Six of these hold the two chassis plates of a serving robot apart and carry its upper body, so 6,000 are needed a year. The lower plate's top face is the datum; the upper plate's underside lies 165 mm above it. An M8 screw comes up through a 9 mm hole in the lower plate and reaches 15.2 mm into the post; another comes down through a 9 mm hole in the upper plate and reaches 14.3 mm. Along its axis each post sees up to about 450 N, push or pull, when someone shoves the loaded robot sideways. A bracket's wall stands 11.9 mm from the axis of the tightest-placed post. It is dry inside the chassis.

The load is small: 450 N on the section round the thread, about 230 mm², is 2 MPa. What sizes the post is its seat on the plates. At 19 mm diameter the end face still reaches 18 mm after a 0.5 mm chamfer, a broad ring round the 9 mm clearance hole, and 2.4 mm remain to the nearest bracket.

19 mm is also a stock size of bright 6061 bar. The outside stays as bought, and the lathe only faces, chamfers, drills and taps the ends. With 6,000 a year, that saves a cut along the whole length. Facing sets the 165 mm that keeps the plates parallel.

Each end has M8 thread 21 mm deep in a hole drilled to 25 mm, so neither screw bottoms. The lower one engages 15 mm, nearly two diameters, which suits a thread in aluminium. Both ends are alike, so the post can't be fitted the wrong way up.

CAD program (CadQuery, mm):

```python
"""Post."""

import cadquery as cq

PITCH = {3: 0.5, 4: 0.7, 5: 0.8, 6: 1, 7: 0.75, 8: 1.25}  # thread size: pitch; coarse, but for M7, which is fine
POST_L = 165
POST_D = 19
POST_THREAD = 21
POST_DRILLED = 25


def blind_threads(body, thread, deep, drilled, face):
    body = body.faces(face).workplane().hole(thread, deep)
    return body.faces(face).workplane().hole(round(thread - PITCH[thread] + 0.01, 1), drilled)


length = POST_L

post = cq.Workplane("XY").circle(POST_D / 2).extrude(length).edges("%CIRCLE").chamfer(0.5)
for face in ("<Z", ">Z"):
    post = blind_threads(post, 8, POST_THREAD, POST_DRILLED, face)

result = post
```
